In a robot's wrist joint a solenoid drops a pin into a star wheel on the motor shaft when power fails. This plate carries the solenoid above the star. Angles and radii are from the shaft axis.

- Three M3 studs at radius 30.2: 60°, 180° and 300°. Hexagon standoffs clamp the plate from both sides.
- Solenoid at radius 25.3, 240°: threaded nose M6 x 0.5, 2 mm long.
- Shaft parts turn in the middle, up to radius 11.5.
- Housing wall at radius 35.
- Wires rise past the plate at 0° and 120° (3 mm bundles, radius 30.9) and at 202.5° (2 mm, radius 30.4). Bought clips hold them, each on a peg for a 3.2 mm hole at radius 24.5.
- The brake slips at 0.33 N m on the shaft.
- The pin may catch the star at 3,030 rpm. The star's inertia is 1.05 kg mm²; its arms spring at about 1,900 N/mm where they meet the pin, on average 3.25 mm below the plate.
- 9,000 a year.

While the brake slips, the pin pushes sideways with only 0.33 N m / 25.3 mm = 13 N. The blow as it catches the star is far harder: 1.05 kg mm² at 317 rad/s carries 0.053 J, and the arms take this up at √(2 x 0.053 J x 1,900 N/mm) = 450 N. Acting 4.25 mm from the middle of the plate's thickness, that is 1.9 N m, half to each side of the solenoid, and it bends the 15 mm of steel there to about 95 MPa. DC01 yields at 140 MPa or more, so strength doesn't set the thickness. The solenoid's nose does: 2 mm of steel takes its whole length and gives four turns of thread, which soft aluminium would hold less well.

The plate is flat with holes, and at 9,000 a year it is blanked from DC01, tapped once and zinc plated. Its 68.2 mm outline clears the housing by 0.9 mm. The middle hole is 26 mm, 1.5 mm clear of the turning parts.

Three round notches of 7 mm radius let the wires pass at the edge, so they can be laid in from the side with their plugs on. Between each notch and its clip hole 2 mm of steel remains. The notch corners are rounded by 1.5 mm to spare the insulation.

The part in FreeCAD (millimetres):

```python
"""Small brake plate."""

import math
import FreeCAD as App
import Part
from FreeCAD import Vector

lead_angle = 120
posts, post_r = (60, 180, 300), 30.2
pin_r, pin_angle = 25.3, 240
solenoid_nose = 6
deck_r, deck_hole, notch = 34.1, 13, 7
head_angle = 202.5
DECK_T = 2
POST_HOLE = 3.2
notches, peg_r = (0, lead_angle, head_angle), deck_r - notch - 2.6
CORNER = 1.5


def around(radius, angles):
    return [Vector(radius * math.cos(math.radians(angle)), radius * math.sin(math.radians(angle)), 0) for angle in angles]


def deck():
    """Outline of brake plate and board, notched for the wires from port, motor and output encoder."""
    notch_at = deck_r + 1
    corner_at = deck_r - CORNER
    reach = notch + CORNER
    # half the angle between the centres of a notch's two rounded corners
    half = math.degrees(math.acos((corner_at**2 + notch_at**2 - reach**2) / (2 * corner_at * notch_at)))
    edges = []
    for angle, following in zip(notches, notches[1:] + (360,)):
        sides = (angle - half, angle + half)
        centre, bottom = around(notch_at, [angle])[0], around(notch_at - notch, [angle])[0]
        rim = around(deck_r, sides)
        corners = around(corner_at, sides)
        inner = [centre + (c - centre) * (notch / reach) for c in corners]
        middle = [c + ((p - c) + (q - c)).normalize() * CORNER for c, p, q in zip(corners, rim, inner)]
        rim_middle, rim_end = around(deck_r, [(angle + following) / 2, following - half])
        edges += [
            Part.Arc(rim[0], middle[0], inner[0]).toShape(),
            Part.Arc(inner[0], bottom, inner[1]).toShape(),
            Part.Arc(inner[1], middle[1], rim[1]).toShape(),
            Part.Arc(rim[1], rim_middle, rim_end).toShape(),
        ]
    return Part.Face(Part.Wire(edges))


piece = deck().extrude(Vector(0, 0, DECK_T))

holes = [(Vector(0, 0, 0), deck_hole)]
holes += [(p, POST_HOLE / 2) for p in around(post_r, posts)]
holes += [(p, solenoid_nose / 2) for p in around(pin_r, [pin_angle])]
holes += [(p, POST_HOLE / 2) for p in around(peg_r, notches)]  # for the wire clips
for p, radius in holes:
    piece = piece.cut(Part.makeCylinder(radius, DECK_T + 2, p - Vector(0, 0, 1)))

result = piece
Part.show(result)
```
